A hollow steel mast with a touch screen stands on a robot's deck. This part joins the two, and 200 are needed a year.

Datum: the middle of the mast's section.
- The mast measures 120 mm across by 40 mm fore and aft, with walls of 1.2 and 2 mm.
- Deck and frame offer four M6 fixings at ±71 mm across and ±12.5 mm fore and aft, tightened from above.
- People pull on the screen: 80 N, 570 mm above the deck, forward or back, with no lasting bend.
- The screen's lead comes up through a 36 mm hole in the deck, 20 mm to the right. Its plugs need 25 mm, and the lead mustn't chafe.
- The deck's front edge is 27.5 mm ahead. Crates start 55 mm behind.
- Hands and clothing touch it.

The pull gives 80 x 0.57 = 46 N m, and the screws have to hold that on a short foot. I use a flat plate, 164 x 46 x 3 mm, laser cut and welded under the mast.

When the foot tips about its edge, each screw of the far pair pulls about 590 N. It sits 11 mm outside the mast's wall. On a strip 23 mm wide and 3 mm thick that makes 188 MPa. S235 would leave only a quarter in hand, so I take S355.

The plate reaches 22 mm beyond the mast on each side, enough for a washer and a screwdriver bit. Fore and aft it adds only 3 mm, room for the weld, and stays inside the deck's edge.

A 30 mm hole takes a snap-in bushing, whose 27 mm bore passes the plugs and guards the lead. Tumbling breaks the edges before welding, and the corners are R10.

CAD program (CadQuery, mm):

```python
"""Mast foot, drawn in the robot's coordinates: the front is -y and the right -x.

The middle of the mast's section is at x = 0, y = -315, and the foot's underside lies on the deck at z = 328.
"""

import cadquery as cq

SIDES = ENDS = (-1, 1)
CLEAR = {3: 3.4, 4: 4.5, 5: 5.5, 6: 6.6, 8: 9}  # clearance holes, ISO 273 medium
PLATE = 3
RIM_Z = 324
DECK_T = 4
DECK_Z = RIM_Z + DECK_T
MAST_Y = -335
MAST_DEPTH = 40
FOOT_W, FOOT_L, FOOT_R = 164, 46, 10
FOOT_Y = MAST_Y + MAST_DEPTH / 2
MAST_SCREWS = [(s * 71, FOOT_Y + e * 12.5) for e in ENDS for s in SIDES]
MAST_LEAD = (-20, FOOT_Y)
BUSHING_HOLE = 30

foot = (
    cq.Workplane("XY", origin=(0, FOOT_Y, DECK_Z))
    .rect(FOOT_W, FOOT_L)
    .extrude(PLATE)
    .edges("|Z")
    .fillet(FOOT_R)
)

holes = (
    cq.Workplane("XY", origin=(0, 0, DECK_Z))
    .pushPoints(MAST_SCREWS)
    .circle(CLEAR[6] / 2)
    .pushPoints([MAST_LEAD])
    .circle(BUSHING_HOLE / 2)
    .extrude(PLATE)
)

result = foot.cut(holes)
```
